At the front of a small tracked rover, a free wheel turns the track back. Please design that wheel.

It runs on two 684 ball bearings (4 x 9 x 4 mm). Take the inboard bearing's inner end as zero. The outboard bearing ends at 32, and a 24 mm tube between the inner rings sets their distance. An M4 screw passes through, with a head 7 mm across from 32 to 36.

The track has acetal links. It is 46 mm wide, centred at 20, and its inner face must run 25 mm from the axis. Two rows of guide horns stand 5.5 mm inward from that face. Their outer sides are at 10.2 and 29.8.

Track tension loads the wheel with up to 50 N, at up to 170 rpm, in wet soil and dust. Ten a year.

Acetal does not rust and turns cleanly. The track's links are acetal too, a pair that wears and squeaks where it slides. On the rims the track mostly rolls, so acetal can stay, but in turns the horns rub the discs. Check both for wear there, and turn the next wheels from PET if it shows. At ten a year a lathe needs no tooling, so the wheel is one turned piece.

It has two discs of 50 mm diameter, each 9.5 mm wide. The 21 mm gap between them guides the horns with 0.7 mm to spare on each side. The horn tips reach in to a radius of about 19 mm, well clear of the 16 mm waist that joins the discs.

The bearings press into 8.92 mm seats, 0.08 mm tight. The inboard one has a shoulder. The outboard seat is 0.2 mm deeper than its bearing, so that bearing stops on the tube and the screw does not load the balls sideways.

A dish 4 mm deep in the outer face leads to a 12 mm mouth, where the screw head lies sheltered and a key still reaches it.

The model, in FreeCAD:

```python
"""Idler."""

import FreeCAD as App
import Part
from FreeCAD import Vector

WHEEL_D, WHEEL_W, DISC_W = 50, 40, 9.5
WAIST_D = 16
DISH_DEPTH = 4
IDLER_DISH_D = 46
IDLER_MOUTH_D = 12
BEARING_D = 9
BEARING_W = 4
SEAT_D, WHEEL_BORE = BEARING_D - 0.08, 7.5  # the bearings are pressed in
SEAT_FLOAT = 0.2  # the outer bearing stops on the tube, so that the axle screw does not load the balls
TUBE_L = 24
AXLE_SEAT = TUBE_L + 2 * BEARING_W  # from the wheel's inner face to the screw's head


def wheel_bore(dish_d, mouth_d):
    """(r, z) from the dish's rim down to the inner face, with a seat and a shoulder for each bearing."""
    seat, bore, hub = SEAT_D / 2, WHEEL_BORE / 2, WHEEL_W - DISH_DEPTH
    return [(dish_d / 2, WHEEL_W), (mouth_d / 2, hub), (mouth_d / 2, AXLE_SEAT + 0.8), (seat + 0.3, AXLE_SEAT + 0.3), (seat, AXLE_SEAT), (seat, AXLE_SEAT - BEARING_W - SEAT_FLOAT),
            (bore, AXLE_SEAT - BEARING_W - SEAT_FLOAT), (bore, BEARING_W), (seat, BEARING_W), (seat, 0.4), (seat + 0.4, 0)]


def twin_disc(rim, dish_d, mouth_d):
    """Two discs of one rim profile, given from a face to the waist."""
    profile = [*rim, *[(r, WHEEL_W - z) for r, z in reversed(rim)], *wheel_bore(dish_d, mouth_d)]
    points = [Vector(r, 0, z) for r, z in profile]
    face = Part.Face(Part.makePolygon(points + points[:1]))
    return face.revolve(Vector(0, 0, 0), Vector(0, 0, 1), 360)


r = WHEEL_D / 2

result = twin_disc([(r - 0.5, 0), (r, 0.5), (r, DISC_W), (WAIST_D / 2, DISC_W)], IDLER_DISH_D, IDLER_MOUTH_D)
Part.show(result)
```
